One half of a robot's upper arm runs on two steel journals 185 mm apart, and the bearing seats of both must stand level, or the arm half is forced sideways. This piece lies between a journal's flange and the machined pad of its casting and takes up the difference, which can be anything from 0.1 to 0.9 mm and is 0.5 mm on the drawing. The flange is 80 mm across with six M4 screws on a 68 mm circle, and a 50 mm spigot passes through the middle into the casting. When a stop is hit, the journal takes 4.2 kN sideways, 12 mm above the flange's underside. The yearly need is 600.

The gap is known only once the castings are measured, so the thickness is picked at assembly. One outline is laser-cut from stainless shim stock in several thicknesses, with 0.5 mm as the nominal. Stainless needs no coating, which would change the thickness.

It is a closed ring as wide as the flange, 80 mm outside. The sideways load tries to tip the journal, and a full ring supports the flange both under the screws and out to its rim. Loose washers under the screws would leave the flange hanging between them.

The bore is 50.2 mm, so the ring drops over the spigot and is centred by it without sharing its fit. Six 4.5 mm holes pass the M4 screws.

The part in CadQuery (millimetres):

```python
"""Journal shim."""

import cadquery as cq

CLEAR = {2: 2.4, 3: 3.4, 4: 4.5, 8: 9}
SHIM_T = 0.5  # picked from 0.1 to 0.9, to bring the two arm journals level
BIG_BORE = 50
JOURNAL_D = 80
JOURNAL_PCD = 68

result = (
    cq.Workplane("XY")
    .circle(JOURNAL_D / 2)
    .circle((BIG_BORE + 0.2) / 2)
    .polarArray(JOURNAL_PCD / 2, 0, 360, 6)
    .circle(CLEAR[4] / 2)
    .extrude(SHIM_T)
)
```
